Job: take the torque of a sealed gearmotor and drive a toothed track on the side of a pool robot. 10,000 a year.

Datum: the pulley's axis, z outward, 0 at the inner limit of the track's lane.
- Track: T10 teeth 2.5 mm deep, 19 mm wide, in a lane from z 0 to 20. It drives 18-tooth pulleys at equal speed. Its outer edge must be guided here.
- Motor side: a loose 8 mm hexagon pin ends at z −3.3. The motor grips its far end, from z −46 to −38.5, with 0.2 mm of play to rock. The motor's axis may lie 0.8 mm off the pulley's.
- The hull has a bore from z −3 to −22, narrowing inward from 14.7 to 14.4 mm.
- Outer side: a 10 × 22 × 6 mm bearing on a fixed spigot, z 14 to 20. The side plate starts at z 23; within 16 mm of the axis its ribs reach z 22.

Torque is 3 N m, 6 at peak. The track pulls sideways with 150 N. Gritty, chlorinated water.

Equal speed with 18-tooth wheels means 18 grooves here, on a 57.3 mm pitch diameter. Injection moulded acetal gives the teeth without machining, and it runs wet.

A 62 mm flange at the outer end guides the track. The bearing snaps in behind a bead, inside the toothed rim and close to the track's middle, so it takes about three quarters of the 150 N. The rest goes to a 14 mm hub that runs in the hull's bore.

The hub has an 8.6 mm hexagon socket, 19.9 mm deep. The play, 0.6 mm at the mouth and 0.26 mm at the pin's end because of the draft, lets the pin rock when motor and pulley are out of line. It falls just short of the 0.8 mm: the pin can lean 0.3 + 0.13 mm in 19.2 mm, so where the motor's grip begins, 16 mm beyond the mouth, it is 0.3 + 0.36 = 0.66 mm off the axis. The motor's play adds 0.1 mm, which makes 0.76 mm. The socket must open to 8.7 mm (PIN_AF + 0.7); that takes 0.89 mm and hardly thins the hub. Across the socket's corners 2 mm of hub wall remains. At 6 N m it sees about 15 MPa in shear.

Six thin ribs join the bearing seat to the rim, in place of thick plastic that would sink. The mould parts in the flange.

The model, in build123d:

```python
"""Drive pulley. z = 0 on its web, at the inner limit of the track's lane. Its flange guides the track's outer edge; the hub runs in the hull's bore."""

import math
from build123d import *

DRAFT = 1
ROLLER_L = 465
PITCH, ROLLER_TEETH, DRIVE_TEETH = 10, 18, 18  # T10 teeth, 7 of them in mesh on the drive pulley
TRACK_Y = 213
TRACK_IN = 0.8
TOOTH_H = 2.5
TEETH_Y0, TEETH_Y1 = TRACK_Y - 0.5, ROLLER_L / 2
BEARING_OD = 22
BEARING_W = 6
HUB_D = 14
HUB_Y = 190
PIN_AF = 8
ROLLER_PITCH_R, DRIVE_PITCH_R = (n * PITCH / math.tau for n in (ROLLER_TEETH, DRIVE_TEETH))


def up(x=0, y=0, z=0):
    return Plane((x, y, z), (1, 0, 0), (0, 0, 1))


def down(x=0, y=0, z=0):
    return Plane((x, y, z), (1, 0, 0), (0, 0, -1))


def lean(height, angle=DRAFT):
    return height * math.tan(math.radians(angle))


def polar(r, angle):
    return r * math.cos(math.radians(angle)), r * math.sin(math.radians(angle))


def run(points, close=False):
    """Lines through corners (x, y) or (x, y, radius)."""
    spots, arcs = [Vector(*p[:2]) for p in points], []
    for k, p in enumerate(points):
        a, b = spots[k - 1] - spots[k], spots[(k + 1) % len(spots)] - spots[k]
        if len(p) < 3 or p[2] <= 0:
            arcs.append([spots[k]])
            continue
        a, b, half = a.normalized(), b.normalized(), math.radians(a.get_angle(b)) / 2
        reach, crown = p[2] / math.tan(half), p[2] / math.sin(half) - p[2]
        arcs.append([spots[k] + a * reach, spots[k] + (a + b).normalized() * crown, spots[k] + b * reach])
    edges = []
    for k, arc in enumerate(arcs):
        if len(arc) == 3:
            edges.append(Edge.make_three_point_arc(*arc))
        following = arcs[(k + 1) % len(arcs)][0]
        if (close or k < len(arcs) - 1) and (following - arc[-1]).length > 1e-6:
            edges.append(Edge.make_line(arc[-1], following))
    return Wire(edges)


def drawn_in(points, inset):
    """Rounded corners, anticlockwise, moved inward."""
    if sum(a[0] * b[1] - b[0] * a[1] for a, b in zip(points, [*points[1:], points[0]])) < 0:
        points = points[::-1]
    moved = []
    for k, p in enumerate(points):
        here = Vector(*p[:2])
        a, b = (here - Vector(*points[k - 1][:2])).normalized(), (Vector(*points[(k + 1) % len(points)][:2]) - here).normalized()
        here += Vector(-a.Y - b.Y, a.X + b.X) * (inset / (1 + a.dot(b)))
        moved.append((here.X, here.Y, p[2] - math.copysign(1, a.cross(b).Z) * inset if len(p) > 2 and p[2] else 0))
    return moved


def outline(points, inset=0):
    return Face(run(drawn_in(points, inset), close=True))


def hexagon(across_flats):
    return outline([polar(across_flats / math.sqrt(3), 60 * k) for k in range(6)])


def listed(planes):
    return planes if isinstance(planes, list) else [planes]


def pad(planes, face, height, taper=0, mode=Mode.ADD):
    """Extrudes a sketch from each plane."""
    solid = Solid.extrude_taper(face, (0, 0, height), taper) if taper else Solid.extrude(face, (0, 0, height))
    add([solid.moved(p.location) for p in listed(planes)], mode=mode)


def pocket(planes, face, depth, taper=0):
    pad(planes, face, depth, taper, Mode.SUBTRACT)


def boss(planes, d, height, taper=0.5, mode=Mode.ADD):
    """A round boss, d across at its foot."""
    turned(planes, [(0, 0), (d / 2, 0), (d / 2 - lean(height, taper), height), (0, height)], mode)


def bore(planes, d, depth, taper=0):
    boss(planes, d, depth, taper, Mode.SUBTRACT)


def turned(planes, points, mode=Mode.ADD):
    """Revolves corners (r, z) about each plane's normal."""
    solid = Solid.revolve(Plane.XZ * outline(points), 360, Axis.Z)
    add([solid.moved(p.location) for p in listed(planes)], mode=mode)


def ribs(planes, points, thickness, angles=(0,)):
    """Ribs of the side view (r, z) round each plane's normal; they thin toward z."""
    z0, z1 = min(p[1] for p in points), max(p[1] for p in points)
    half = lambda z: thickness / 2 - lean(z - z0, 0.6)
    rib = Solid.make_loft([Wire.make_polygon([(r, s * half(z), z) for r, z in points]) for s in (-1, 1)], ruled=True)
    add([rib.moved(p.location * Rot(0, 0, a)) for p in listed(planes) for a in angles])


def toothed(teeth):
    """A T10 pulley's outline, with a groove on +Y."""
    tip, root = teeth * PITCH / math.tau - TRACK_IN - 0.05, teeth * PITCH / math.tau - TRACK_IN - TOOTH_H - 0.5
    mouth, floor, step = math.degrees(3.1 / tip), math.degrees(2 / root), 360 / teeth
    edges = []
    for angle in (90 + k * step for k in range(teeth)):
        groove = [polar(tip, angle - mouth), polar(root, angle - floor), polar(root, angle + floor), polar(tip, angle + mouth)]
        edges += [*run(groove).edges(), Edge.make_three_point_arc(groove[-1], polar(tip, angle + step / 2), polar(tip, angle + step - mouth))]
    return Face(Wire(edges)), root


TEETH_W, PULLEY_WEB, BEAD_H = TEETH_Y1 - TEETH_Y0, 2.6, 1.4


def bearing_seat(z):
    """Corners (r, z) from the mouth down to the shoulder at z; the bearing snaps in behind a bead."""
    r, top = BEARING_OD / 2 - 0.02, z + BEARING_W
    return [(r + 0.3, top + BEAD_H), (r - 0.4, top + 0.7), (r - 0.4, top + 0.4), (r, top), (r, z), (r - 1.2, z)]


DRIVE_FLANGE_D = 2 * DRIVE_PITCH_R + 5

teeth, root = toothed(DRIVE_TEETH)
seat, hub, top = TEETH_W - BEARING_W, TEETH_Y0 - HUB_Y, TEETH_W + PULLEY_WEB
with BuildPart() as part:
    pad(down(z=TEETH_W), teeth, top, 0.5)
    boss(up(z=TEETH_W), DRIVE_FLANGE_D, PULLEY_WEB, 0)
    bore(down(z=top), 2 * root - 3.6, top, 0.5)
    turned(up(), [(9.4, 0), (13.3, 0), (13.1, TEETH_W + BEAD_H), *bearing_seat(seat)])
    ribs(up(), [(12.5, 0), (root - 1, 0), (root - 1, seat), (12.5, seat)], 1.6, range(0, 360, 60))
    turned(down(), [(0, 0), (HUB_D / 2 + 0.2, 0), (HUB_D / 2, hub - 0.6), (HUB_D / 2 - 0.6, hub), (0, hub)])
    pocket(up(z=-hub), hexagon(PIN_AF + 0.6), hub - PULLEY_WEB, 0.5)

result = part.part
```
